A current transformer's yoke pulls straight off its body by hand. Please design the yoke's front half, 20,000 a year. Millimetres from the body's end-face centre at the seam: x into this half, y away from the body, z across.

Rear half: outline y 0.2–33, z ±57; lip 0.9 wide, 1 high, 1.1 inside it.
Body: tongues 9.8 wide, z ±49.8, x to 9, y to 24.4; sleeves 15.6 wide, z ±38.5, x to 10.8, y to 7.9.
M5 thumb screws: along x at y 18, z ±49.8.
Closing core: 18 thick, y 8.5–26.5, 12 mm legs at z ±38.5; may retreat 0.5.
Two springs behind it: z ±(1–29), 15 N on this half.
Bar clamp: one M5 screw, ISO 4035 nut, 100 N along y.
Feet at z ±39.5: recess 16.5x3.5; notch 1.8x3.6, 0.8 deep, 6 from the edge.

-15 to 50 °C, V-0, never reopened.

Tongues and sleeves enter this half across the mould's pull. Their openings start at the seam, so the shell, injection moulded in V-0 polycarbonate with 2 mm walls, needs no slides. On each side tongue and sleeve share one opening, 0.3 mm clear outside the tongue.

Two runners stand 0.4 mm off the core's side, and a cross rib fits between its legs with about the same play. A middle rib parts the springs and stops the core after 0.5 mm.

Springs and clamp screw push this half off with 115 N, shared by two studs. Wall and boss give each 6.8 mm of bearing: 57.5 / (5 x 6.8) = 1.7 MPa.

The clamp nut's lug holds the screw 4.8 mm above the face. Its side webs bring the root's section modulus to about 70 mm3, so 480 N·mm gives 7 MPa.

The seam's rebate is 0.15 mm deeper than the lip, for ultrasonic weld melt.

CAD program (CadQuery, mm):

```python
"""Near yoke shell, the front half.

The body's end face lies at y = 112 here, so take 112 off for the brief's y.
The shell is drawn toward +x and mirrored at the end: the finished half lies toward -x.
"""

from math import radians, tan
import cadquery as cq

LENGTH, HEIGHT, THICK, WALL = 145, 114, 32, 2
HALF, TOP, FLOOR = THICK / 2, HEIGHT / 2, THICK / 2 - WALL
SPLIT = 112
PLAY = 0.2
YOKE_Y = SPLIT + PLAY
DRAFT, RIB_DRAFT, SHUT_DRAFT = 1, 0.6, 3
CORNER_R, EDGE_R, INSIDE_R = 1.4, 0.7, 0.5
LIP_W, LIP_H, LIP_PLAY = 0.9, 1, 0.1  # stepped ultrasonic seam
MELT = 0.15  # the film that the energy director melts to
RIB = 1.2
RIB_Z = 15
RIB_TIP = 6
LEDGE_T = 1.4
LUG_W = 11
LUG_H = 9
LUG_ROOT = 9.4
LUG_TIP = 7
LUG_WALL = 1.2
LUG_BACK = 2.2
LUG_SET = 0.4
LUG_NUT_W, LUG_NUT_T, LUG_SLOT, LUG_AXIS = 8.4, 3.1, 5.4, 4.8  # for a clamp screw M5 and its nut ISO 4035
FOOT_Z, FOOT_W, FOOT_DEEP = 39.5, 16.5, 3.5
NOTCH_Y, NOTCH_L, NOTCH_W, NOTCH_DEEP = 139, 1.8, 3.6, 0.8
PANEL_DEEP = 0.25  # sunk fields for the polarity marks
YOKE_PANEL = (124, 133.5, 0, 13)
CORE_BUILD = 12
CORE_W = 18
CUT_Y = 120.5
CORE_Y1 = 138.5
LEG_Z = 38.5
CORE_PLAY, OVERTRAVEL = 0.4, 0.5
CORE_SIDE = CORE_W / 2 + CORE_PLAY
TUBE_W = 21.6
TUBE_H = 15.6
SCREW_Y = 130
SCREW_Z = 49.8
SCREW_D = 5
TONGUE_X = 9
BOSS_D = 7.9
BOSS_X = TONGUE_X + PLAY
MOUTH = (LEG_Z, TUBE_H + 2, TUBE_W / 2 + 3 * PLAY), (SCREW_Z, 2 * (TOP - WALL - SCREW_Z), BOSS_X)  # z, width, depth
SIDES = (1, -1)


def pad(y0, y1, z, width, x0, x1, angle=DRAFT, r=0):
    """A rectangle from y0 to y1 about height z, drawn from x0 to x1 and narrowing on the way."""
    if angle < 0:  # it widens, so it is drawn back from its wide end
        grow = abs(x1 - x0) * tan(radians(-angle))
        y0, y1, width = y0 - grow, y1 + grow, width + 2 * grow
        x0, x1, angle = x1, x0, -angle
    plan = cq.Sketch().rect(y1 - y0, width)
    if r:
        plan = plan.vertices().fillet(r).reset()
    return (
        cq.Workplane("YZ", origin=(x0, (y0 + y1) / 2, z))
        .placeSketch(plan)
        .extrude(x1 - x0, taper=angle)
    )


def rib(y0, y1, z, width=RIB, tip=RIB_TIP):
    """A rib that stands on a shell's floor."""
    return pad(y0, y1, z, width, FLOOR, tip, angle=RIB_DRAFT)


def clamp_lug():
    """Nut pocket between two slotted walls; it stands on z = 0, with the window toward -y."""
    lug = cq.Workplane("XY").center(0, LUG_ROOT / 2).rect(LUG_W, LUG_ROOT).extrude(LUG_H, taper=RIB_DRAFT)
    back = (
        cq.Workplane("YZ")
        .polyline([(LUG_ROOT, 0), (LUG_ROOT, LUG_H), (LUG_TIP, LUG_H)])
        .close()
        .extrude(LUG_W, both=True)
    )
    pocket_y = LUG_WALL + LUG_NUT_T / 2
    pockets = (
        cq.Workplane("XY", origin=(0, 0, LUG_H))
        .pushPoints([(0, pocket_y), (0, pocket_y + LUG_NUT_T + LUG_BACK)])
        .rect(LUG_NUT_W, LUG_NUT_T)
        .extrude(-LUG_H, taper=RIB_DRAFT)
    )
    slot_r = LUG_SLOT / 2
    slot_top = slot_r + LUG_H * tan(radians(DRAFT))
    slot = (
        cq.Workplane("XZ")
        .moveTo(-slot_top, LUG_AXIS + LUG_H)
        .lineTo(-slot_r, LUG_AXIS)
        .threePointArc((0, LUG_AXIS - slot_r), (slot_r, LUG_AXIS))
        .lineTo(slot_top, LUG_AXIS + LUG_H)
        .close()
        .extrude(-LUG_ROOT)
    )
    return lug.cut(back).cut(pockets).cut(slot)


def yoke_inside(inset, depth, angle=0):
    """The yoke's inside from the seam up to a depth, set in from its outline."""
    inside = pad(YOKE_Y + inset, LENGTH - inset, 0, HEIGHT - 2 * inset, 0, depth, angle)
    for side in SIDES:
        inside = inside.cut(
            pad(LENGTH - FOOT_DEEP - inset, LENGTH + 1, side * FOOT_Z, FOOT_W + 2 * inset, 0, depth, -angle)
        )
    return inside


def yoke_shell():
    screws = [(SCREW_Y, SCREW_Z), (SCREW_Y, -SCREW_Z)]
    shell = pad(YOKE_Y, LENGTH, 0, HEIGHT, 0, HALF, r=CORNER_R).faces(">X").edges().fillet(EDGE_R)

    # Rebate that the far shell's lip melts against, and the hollow
    shell = shell.cut(yoke_inside(WALL - LIP_W - LIP_PLAY, LIP_H + MELT))
    shell = shell.cut(yoke_inside(WALL, FLOOR, DRAFT).faces(">X").edges().fillet(INSIDE_R))

    for side in SIDES:
        # Recess and detent notch for a mounting foot
        shell = shell.cut(pad(LENGTH - FOOT_DEEP, LENGTH + 1, side * FOOT_Z, FOOT_W, 0, HALF, -DRAFT))
        shell = shell.cut(
            pad(NOTCH_Y - NOTCH_L / 2, NOTCH_Y + NOTCH_L / 2, side * FOOT_Z, NOTCH_W, HALF, HALF - NOTCH_DEEP)
        )
        # Mouth for sleeve and tongue, and a runner for the closing core
        for z, width, x1 in MOUTH:
            shell = shell.cut(pad(SPLIT - 1, CUT_Y, side * z, width, 0, x1, SHUT_DRAFT))
        shell = shell.union(rib(YOKE_Y + WALL, LENGTH - WALL, side * RIB_Z, LEDGE_T, CORE_SIDE))

    # A cross rib guides the core's short legs; a middle rib parts the springs and backs the core
    shell = shell.union(rib(CUT_Y, CUT_Y + RIB, 0, 2 * (LEG_Z - CORE_PLAY) - CORE_BUILD))
    shell = shell.union(rib(CORE_Y1 + OVERTRAVEL, LENGTH - WALL, 0))

    bosses = (
        cq.Workplane("YZ", origin=(FLOOR, 0, 0))
        .pushPoints(screws)
        .circle(BOSS_D / 2)
        .extrude(BOSS_X - FLOOR, taper=DRAFT)
    )
    holes = (
        cq.Workplane("YZ", origin=(HALF, 0, 0))
        .pushPoints(screws)
        .circle(SCREW_D / 2 + PLAY)
        .extrude(BOSS_X - HALF, taper=RIB_DRAFT)
    )
    shell = shell.union(bosses).cut(holes)
    shell = shell.cut(pad(*YOKE_PANEL, HALF, HALF - PANEL_DEEP, r=EDGE_R))

    seat = cq.Plane(origin=(HALF, YOKE_Y + EDGE_R + LUG_SET, 0), xDir=(0, 0, -1), normal=(1, 0, 0))
    lug = clamp_lug().val().moved(cq.Location(seat))
    return shell.union(cq.Workplane(obj=lug))


result = yoke_shell().mirror("YZ")
```
